At the left front corner of a 320 kg wheeled cabinet, the chassis and a castor stick out beyond the panels and need a bumper that also looks finished. Take the cabinet's vertical corner edge and the floor as datum. The steel chassis plate, between 187 and 202 mm high, reaches 33 mm ahead of the corner and 50 mm to its side, and has two M5 threads in its front edge, 193 mm high, 36 mm inboard of the corner and 38 mm outside it. Below it the castor's wheel swings freely, up to 150 mm high.

A lock pedal's 10 mm shaft points forward at 230 mm height, 20 mm outside the corner. Air slots in the front panel end 81 mm inboard of the corner, and a door that must open begins 86 mm behind it. Door frames and kicks are the load; 60 pieces a year.

The shape has to flare from the panels out over the chassis, and at 60 a year a mould isn't worth buying. I print it in PA12, which dents rather than cracks.

It is a 3 mm shell from 163 to 368 mm high, open at the bottom and 13 mm clear of the wheel. Up to 203 mm it stands 47 mm ahead of the corner and 59 mm to the side, then it leans back to the panels. It ends 66 mm inboard and 82 mm behind the corner, so slots and door stay free.

Two M5 screws go into the chassis plate's front edge through 16 mm bosses, with their heads sunk. The bosses rest on the steel, so a knock from ahead goes into the chassis. From the side, the wall gives 6 mm before the plate stops it. A 14 mm hole passes the pedal's shaft.

The model, in FreeCAD:

```python
"""Left front guard. X points forward, Y to the left and Z up from the floor; the cabinet's corner edge stands at x = 178, y = 306."""

import FreeCAD as App
import Part
from FreeCAD import Vector

FRONT = 178
HALF = 306
GUARD_WALL, GUARD_WIDE = 3, 365
FRONT_GUARD = dict(corner=(FRONT, HALF), along=82, across=66, out=47, top=368, knee=203, low=163)
GUARD_SCREWS = (270, 344)
CASTORS = [(188, -326, 150), (188, 326, 180), (-404, -326, 80), (-404, 326, 225)]  # pivot, and the way the wheels trail
LOCK_Z = 230
CHASSIS, FLOOR = 187, 202
THREAD = {3: (0.5, 3.4, 5.5, 6.5), 4: (0.7, 4.5, 7, 8), 5: (0.8, 5.5, 8.5, 10), 6: (1, 6.6, 10, 11), 8: (1.25, 9, 13, 15), 10: (1.5, 11, 16, 18), 12: (1.75, 13.5, 18, 20)}
X = Vector(1, 0, 0)


def pegs(a, b, d, spots):
    """Round pegs along X from a to b, at spots given as y, z."""
    return [Part.makeCylinder(d / 2, b - a, Vector(a, u, v), X) for u, v in spots]


def outrigger_end(guard):
    """How far the chassis reaches into a guard."""
    x = guard["corner"][0]
    return x + (1 if x > 0 else -1) * (guard["out"] - 14)


sizes = FRONT_GUARD

(x, y), top, knee, low = sizes["corner"], sizes["top"], sizes["knee"], sizes["low"]
wall = GUARD_WALL
end, out = outrigger_end(sizes), sizes["out"]


def level(z, inset, reach, wide):
    # The back and inner sides run 10 mm long; body() trims them flat
    x0, x1 = x - sizes["along"] - 10, x + reach - inset
    y0, y1 = y - sizes["across"] - 10, wide - inset
    return Part.makePolygon([Vector(x0, y0, z), Vector(x1, y0, z), Vector(x1, y1, z), Vector(x0, y1, z), Vector(x0, y0, z)])


def body(inset):
    """The guard's solid outline, drawn in by the inset on all four sides."""
    levels = [level(z, inset, *size) for z, size in ((low, (out, GUARD_WIDE)), (knee, (out, GUARD_WIDE)), (top, (wall + 0.5, y + wall + 0.5)))]
    corner = Vector(x - sizes["along"] + inset, y - sizes["across"] + inset, low)
    return Part.makeLoft(levels, True, True).common(Part.makeBox(200, 200, top - low, corner))


part = body(0).cut(body(wall))
part = part.cut(Part.makeBox(200.5, y + 0.5, top - low, Vector(x - 200, 0, low)))

spots = [(s, CHASSIS + 6) for s in GUARD_SCREWS]
part = part.fuse(pegs(end, x + out - 5.5 + wall * (knee > FLOOR), 16, spots)).removeSplitter()
for tool in pegs(end + 5, x + out, 10.5, spots):
    part = part.cut(tool)
for tool in pegs(end, end + 5, THREAD[5][1], spots):
    part = part.cut(tool)
part = part.cut(pegs(x, x + out, 14, [(CASTORS[1][1], LOCK_Z)])[0])  # for the castor's lock pedal

result = part.removeSplitter()
Part.show(result)
```
